We need the top skin for the centre panel of a drone's wing, 100 a year. Measure x from the middle, y aft from the leading edge and z from the chord line.

The panel ends at x ±524.5. The section under the skin has a 288 mm chord; its top rises to 24.6 mm at y 94, then runs down to the trailing edge at 10°. Stringers 4 mm wide lie under the skin out to x ±456, 24 to 36 mm apart, except that one is missing across the middle 147 mm, which a cover shades. The lower skin meets it on the chord line.

Things come through it. Boom tubes 30 mm in diameter run fore and aft at x ±475, axis at z 6, and leave the section at both ends. Bolts go in from above onto metal pads, 10 mm across the span by 14 mm, at x ±50, y 54 and 194. Round antenna bosses of 18 mm stand at x ±323, y 119. Suction reaches about 600 Pa in a 3 g gust, and the sun heats the skin to 50 °C.

It must hold a true wing section, light, at 100 a year. Vacuum-formed ASA gives the whole top in one piece from one mould, and weathers well outdoors. The section is constant, with no undercut when the skin stops at the chord line, so it lifts straight off.

The sheet is 0.9 mm. Where the sun reaches it, at most about 32 mm is clear between stringers, and it buckles at 3.6 × (0.9 / 32)² = 0.28% strain. That is some 30 K above the temperature at which it is bonded, so it should be glued warm, at about 35 °C. Outside the stringers, over the boom tubes, only its curve stiffens it, and that needs a heat test.

It ends 2 mm short of the section's trailing edge, where the section is still thick enough for a bond line. The openings are routed afterwards. The boom notches follow the tube with 0.4 mm of room, the bolt openings are 13 × 18 mm, and the antenna holes 18.8 mm, so no hard part rests on the thin edge.

CAD program (CadQuery, mm):

```python
"""Centre upper skin. Here the section's leading edge lies at y = -124, and its chord line at z = 344."""

import math
import cadquery as cq

SEAM = 0.08  # half the bond line between two skins
BOOM_X = 475
BOOM_Z = 350
SOCKET_TUBE = (30, 26)
WING_UPPER = ((0.018, 50), (0.09, 28), (0.35, 10), (1.1, 0), (None, -10))
WING_Z, WING_SKIN = 344, 0.9
CENTRE_X = 524.5
ROOT_LE, ROOT_CHORD = -124, 288
MAIN_Y = -35
BOLT_X = 50
BOLT_Y = 70
BEAM_T = 10
BEAM_FOOT = 14
ROUTED_R = 2.6
ANTENNA_X = 323
ANTENNA_Y = -5
ANTENNA_BOSS = 18


def polar(r, angle):
    return r * math.cos(math.radians(angle)), r * math.sin(math.radians(angle))


def tan(angle):
    return math.tan(math.radians(angle))


def solve(f, lo, hi):
    """Where f changes its sign between lo and hi."""
    rising = f(hi) > f(lo)
    for _ in range(36):
        mid = (lo + hi) / 2
        lo, hi = (lo, mid) if (f(mid) > 0) == rising else (mid, hi)
    return mid


def steps(a, b, count):
    return [a + (b - a) * k / count for k in range(count + 1)]


def foil_arcs(foil, chord):
    """Centre, radius and the two headings of each arc of one side. The last radius brings the straight run to the trailing edge."""
    y, z, was, arcs = 0, 0, 90, []
    for share, heading in foil:
        (c0, s0), (c1, s1) = polar(1, was), polar(1, heading)
        r = share * chord if share else ((y - chord) * s1 / c1 - z) / (c1 - c0 - (s0 - s1) * s1 / c1)
        arcs.append(((y + r * s0, z - r * c0), r, was, heading))
        y, z, was = y + r * (s0 - s1), z + r * (c1 - c0), heading
    return arcs


def foil_height(foil, chord, y, out=0):
    for (cy, cz), r, _, heading in foil_arcs(foil, chord):
        if y <= cy + polar(r + out, heading + 90)[0]:
            return cz + math.sqrt(max((r + out) ** 2 - (y - cy) ** 2, 0))
    return (y - chord) * tan(heading) + out / polar(1, heading)[0]


def foil_points(foil, chord, out=0):
    """Start, middle and end of each arc from the nose aft, standing out from the core."""
    points = []
    for (cy, cz), r, was, heading in foil_arcs(foil, chord):
        ends = [polar(r + out, a + 90) for a in (was, (was + heading) / 2, heading)]
        points.append([(cy + dy, cz + dz) for dy, dz in ends])
    return points


def wing_height(y):
    return WING_Z + foil_height(WING_UPPER, ROOT_CHORD, y - ROOT_LE)


SKIN_SHORT = 2  # the skins end where the core is still a bond line thick


def wing_skin():
    outer = foil_points(WING_UPPER, ROOT_CHORD, WING_SKIN)
    inner = foil_points(WING_UPPER, ROOT_CHORD)
    tail = ROOT_CHORD - SKIN_SHORT

    section = cq.Workplane("YZ", origin=(0, ROOT_LE, WING_Z)).moveTo(*outer[0][0])
    for _, middle, end in outer:
        section = section.threePointArc(middle, end)
    section = (
        section.lineTo(tail, foil_height(WING_UPPER, ROOT_CHORD, tail, WING_SKIN))
        .lineTo(tail, foil_height(WING_UPPER, ROOT_CHORD, tail))
        .lineTo(*inner[-1][2])
    )
    for start, middle, _ in reversed(inner):
        section = section.threePointArc(middle, start)

    # the nose ends at the seam
    seam = cq.Workplane("XY", origin=(0, ROOT_LE, WING_Z)).box(2 * CENTRE_X + 2, 10, 2 * SEAM)
    return section.close().extrude(CENTRE_X, both=True).cut(seam)


def boom_notch(way):
    """Where the boom socket leaves the skin, toward the nose (-1) or the tail (1)."""
    r, edge = SOCKET_TUBE[0] / 2 + 0.4, ROOT_LE + (way > 0) * ROOT_CHORD
    widths = [r * math.sin(a) for a in steps(math.asin(3 / r), math.pi / 2, 5)]
    points = [(w, solve(lambda y: wing_height(y) - BOOM_Z - math.sqrt(max(r * r - w * w, 0)), MAIN_Y, edge)) for w in widths]
    mirrored = [(-w, y) for w, y in reversed(points)]
    return (
        cq.Workplane("XY", origin=(0, 0, WING_Z))
        .moveTo(*points[0])
        .spline(points[1:], includeCurrent=True)
        .lineTo(r, edge + way * 14)
        .lineTo(-r, edge + way * 14)
        .lineTo(*mirrored[0])
        .spline(mirrored[1:], includeCurrent=True)
        .threePointArc((0, points[0][1] - way * 2.6), points[0])
        .close()
        .extrude(40, both=True)
    )


skin = wing_skin()

for way in (1, -1):
    notch = boom_notch(way)
    for x in (BOOM_X, -BOOM_X):
        skin = skin.cut(notch.translate((x, 0, 0)))

beam_feet = (
    cq.Workplane("XY", origin=(0, 0, WING_Z))
    .rarray(2 * BOLT_X, 2 * BOLT_Y, 2, 2)
    .box(BEAM_T + 3, BEAM_FOOT + 4, 80)
    .edges("|Z")
    .fillet(ROUTED_R)
)
antennas = (
    cq.Workplane("XY", origin=(0, 0, WING_Z))
    .pushPoints([(ANTENNA_X, ANTENNA_Y), (-ANTENNA_X, ANTENNA_Y)])
    .circle(ANTENNA_BOSS / 2 + 0.4)
    .extrude(40, both=True)
)

result = skin.cut(beam_feet).cut(antennas)
```
